Three swinging blades under a robotic mower sweep a 200 mm circle at 2,500 rpm; this piece covers them from above and keeps feet away at the sides, while grass must reach them from front and rear. Heights count from the blades, which run 20 to 60 mm above the ground, and the piece moves with them. It fixes to the flat underside of a motor cup at 23 mm, which has six holes for 3.5 mm screws evenly spaced on a 51 mm circle, one of them straight ahead of the axis, and there it also presses a rubber bead, 57 to 63 mm across, into its seat. The blade disc's bosses rise to 12.5 mm. A hub with a 40 mm flange is already mounted when the piece goes on, and a caster sweeps to within 115 mm ahead of the axis. 30,000 are made yearly.

It meets stones, wet grass and stumps, so it is injection moulded in PP, which gives rather than cracks.

The outside radius is 108 mm. That leaves nearly 6 mm between blade tips and wall, and 7 mm to the caster. The roof is 2.5 mm thick, with twelve low ribs on top. Its middle hole is 42 mm wide, so the guard slips over the hub's 40 mm flange. Round that hole the flat roof bears on the cup and squeezes the rubber bead, held by six screws.

At each side a skirt reaches 9 mm below the blades. At the lowest cut it still clears the ground by 11 mm. The skirts keep full depth for 68 mm ahead of and behind the axis, then ramp up by 90 mm. Front and rear edges stay 5 mm above the blades, so standing grass gets in. The price is that feet are not kept out there by this part.

The model, in FreeCAD:

```python
"""Blade guard."""

import math
import FreeCAD as App
import Part
from FreeCAD import Vector

CLEAR = 3.9
HUB_D = 40
CUP_Z = 23
GUARD_R, GUARD_WALL, GUARD_HEM, GUARD_SCREW_R, GUARD_SCREWS = 108, 2.5, 5, 25.5, 6
GUARD_SKIRT, SKIRT_ENDS = -9, (68, 90)  # the side skirts reach below the blades; their ends ramp up between these lengths

Z_AXIS = Vector(0, 0, 1)


def slope(degrees):
    return math.tan(math.radians(degrees))


def outline(points):
    """A closed face through points."""
    return Part.Face(Part.makePolygon([*points, points[0]]))


def across(corners, x0, x1):
    """A prism along x on an outline of (y, z)."""
    return outline([Vector(x0, y, z) for y, z in corners]).extrude(Vector(x1 - x0, 0, 0))


def lengthwise(corners, y0, y1):
    """A prism along y on an outline of (x, z)."""
    return outline([Vector(x, y0, z) for x, z in corners]).extrude(Vector(0, y1 - y0, 0))


def whole(half):
    """Corners of one half, followed by their mirror images."""
    return [*half, *((-x, z) for x, z in reversed(half) if x)]


def turned(corners):
    """A half section of (r, z), revolved about z."""
    return outline([Vector(0, r, z) for r, z in corners]).revolve(Vector(0, 0, 0), Z_AXIS, 360)


def peg(d, root, tip, draft=1.0):
    """A drafted cored hole on the z axis: d across at its tip, wider toward its root above."""
    height = root - tip
    return Part.makeCone(d / 2, d / 2 + slope(draft) * height, height, Vector(0, 0, tip))


def under_guard():
    """The room under the guard's roof, and all that lies below its hem: front and rear stay open to the grass."""
    under, r, (flat, end) = CUP_Z - GUARD_WALL, GUARD_R - GUARD_WALL, SKIRT_ENDS
    room = turned([(0, under), (55, under), (r - 6.5, under - 3), (r - 1, under - 7), (r, GUARD_HEM), (r + 0.4, GUARD_SKIRT - 1), (0, GUARD_SKIRT - 1)])
    below = across(whole([(flat, GUARD_SKIRT), (end, GUARD_HEM), (150, GUARD_HEM), (150, -50)]), -150, 150)
    return room, below


under, r = CUP_Z - GUARD_WALL, GUARD_R
guard = turned([(HUB_D / 2 + 1, GUARD_SKIRT), (r + 0.4, GUARD_SKIRT), (r, GUARD_HEM), (r - 1, under - 5.6), (r - 8, CUP_Z - 3), (55, CUP_Z), (HUB_D / 2 + 1.1, CUP_Z), (HUB_D / 2 + 1, under)])
for space in under_guard():
    guard = guard.cut(space)

rib = lengthwise([(54, CUP_Z - 1), (r - 10, CUP_Z - 4), (r - 10, CUP_Z - 2), (54, CUP_Z + 1.5)], -0.7, 0.7)
guard = guard.fuse([rib.rotated(Vector(0, 0, 0), Z_AXIS, i * 360 / 12) for i in range(12)]).removeSplitter()

screw_hole = peg(CLEAR, CUP_Z, under).translated(Vector(GUARD_SCREW_R, 0, 0))
guard = guard.cut([screw_hole.rotated(Vector(0, 0, 0), Z_AXIS, 30 + i * 360 / GUARD_SCREWS) for i in range(GUARD_SCREWS)])

result = guard.removeSplitter()
Part.show(result)
```
